The electronics tray of an underwater vehicle is fixed at one end only. This part holds its free end inside an aluminium tube of 109 mm bore radius, and carries what has to be reached from the tube's mouth. Tube axis is the datum; y sideways, z up, in mm.

- Tray: M3 screws at y -45, 0 and 45, z -42.
- Fan 60 square, holes 50 apart, centre z 18. It blows along the tray, and the air returns along the tube's wall.
- Four D-sub sockets, cut-out 41.4 x 11.4, screws 47 apart: flat at (±29, -60), upright at (±38, 10).
- Two 0.33 kg ballast bars, M6, at (±32, -89).
- Leak sensor, M3 at (±11.5, -97), on the tray's side. It must also catch water that comes in on the mouth's side, which has no sensor of its own.
- Earthing: M3 at (0, 102) and (0, -77), joined electrically.

It slides in with the tray. Five a year.

Everything here mounts on one plane, so it is one flat plate, laser-cut from 4 mm aluminium 5052 and then tapped. Four millimetres gives an M3 screw eight threads, so there are no loose nuts to drop in the tube. Bare aluminium also joins the two earthing screws without a wire.

The outside is 108.7 mm in radius. With 0.3 mm of play it slides down the bore, yet it holds the tray's end and the ballast in place.

Below z -33 the plate is solid, because the tray, two sockets and the ballast hang there. Above, a panel 94 mm wide carries the fan and the two upright sockets. It ends at z 52, and the rest is cut away to a rim about 13 mm wide. Those openings let the fan's air come back along the cold wall. The fan blows through a 57 mm hole. Inner corners are rounded to 4 mm.

A drain notch in the bottom edge at y 0, 12 mm wide and 4 mm high, lets water from the mouth's side run along the tube's floor to the leak sensor, which sits right above it. Without the notch the solid part would dam the floor: water could stand 43 mm deep, up to the cut-outs of the lower sockets, with only the 0.3 mm of play to seep through.

The model, in FreeCAD:

```python
"""Tray ring. Carries the tray's free end, the fan, and the tail's sockets, 44 inside the tube's mouth."""

import FreeCAD as App
import Part
from FreeCAD import Vector
from math import sqrt

TUBE_BORE_R = 109
KEEL_AT = ((-32, -89), (32, -89))
TRAY_RING_Z = -42
TRAY_RING_T = 4
LEAK_Z = -97
LEAK_HOLE = 11.5
DRAIN_NOTCH = (12, 4)  # width, height
FAN_Z = 18
FAN_PITCH = 50
FAN_HOLE = 57
PANEL_W, PANEL_Z, FINGER_Z, RING_BOND_Z = 94, (-33, 52), 102, -77
SUB_CUT = (41.4, 11.4)
SUB_SCREW = 23.5
RING_SOCKETS = {"port": (-29, -60, 0), "starboard": (29, -60, 0), "services": (-38, 10, 90), "mast": (38, 10, 90)}  # y, z, turn
FORE_AFT = Vector(1, 0, 0)


def hole(y, z, d):
    """A cutter for a round hole through the ring."""
    return Part.makeCylinder(d / 2, TRAY_RING_T + 2, Vector(-1, y, z), FORE_AFT)


def round_corners(shape, radius):
    """Fillets the edges that run through the ring's thickness."""
    return shape.makeFillet(radius, [e for e in shape.Edges if e.BoundBox.XLength > 1])


def rounded_slot(y, z, width, height):
    """A cutter for a rectangular opening, centred on y, z."""
    box = Part.makeBox(TRAY_RING_T + 2, width, height, Vector(-1, y - width / 2, z - height / 2))
    return round_corners(box, 1)


LEAK_HOLES = [(y, LEAK_Z) for y in (-LEAK_HOLE, LEAK_HOLE)]
TRAY_RING_SCREWS = (-45, 0, 45)
FAN_SCREWS = [(u * FAN_PITCH / 2, FAN_Z + v * FAN_PITCH / 2) for u in (-1, 1) for v in (-1, 1)]

ring = Part.makeCylinder(TUBE_BORE_R - 0.3, TRAY_RING_T, Vector(0, 0, 0), FORE_AFT)

# One window, around the sides and top of the panel
window_r = 96
low, top = PANEL_Z
side = PANEL_W / 2
reach = sqrt(window_r**2 - low**2)
arc = Part.Arc(Vector(-1, reach, low), Vector(-1, 0, window_r), Vector(-1, -reach, low)).toShape()
path = Part.makePolygon([
    Vector(-1, -reach, low),
    Vector(-1, -side, low),
    Vector(-1, -side, top),
    Vector(-1, side, top),
    Vector(-1, side, low),
    Vector(-1, reach, low),
])
windows = Part.Face(Part.Wire([arc] + path.Edges)).extrude(Vector(TRAY_RING_T + 2, 0, 0))
cuts = [round_corners(windows, 4)]

cuts.append(hole(0, FAN_Z, FAN_HOLE))
for y, z, turn in RING_SOCKETS.values():
    socket = [rounded_slot(y, z, *SUB_CUT)] + [hole(y + s * SUB_SCREW, z, 3) for s in (-1, 1)]
    cuts += [c.rotated(Vector(0, y, z), FORE_AFT, turn) for c in socket]
cuts += [hole(y, z, 6.6) for y, z in KEEL_AT]
# lets water along the tube's floor to the leak sensor
cuts.append(rounded_slot(0, 0.3 - TUBE_BORE_R, DRAIN_NOTCH[0], 2 * DRAIN_NOTCH[1]))

# Tapped holes, M3
cuts += [hole(y, z, 3) for y, z in [*LEAK_HOLES, *FAN_SCREWS, (0, RING_BOND_Z), (0, FINGER_Z)]]
cuts += [hole(y, TRAY_RING_Z, 3.4) for y in TRAY_RING_SCREWS]

result = ring.cut(cuts)
Part.show(result)
```
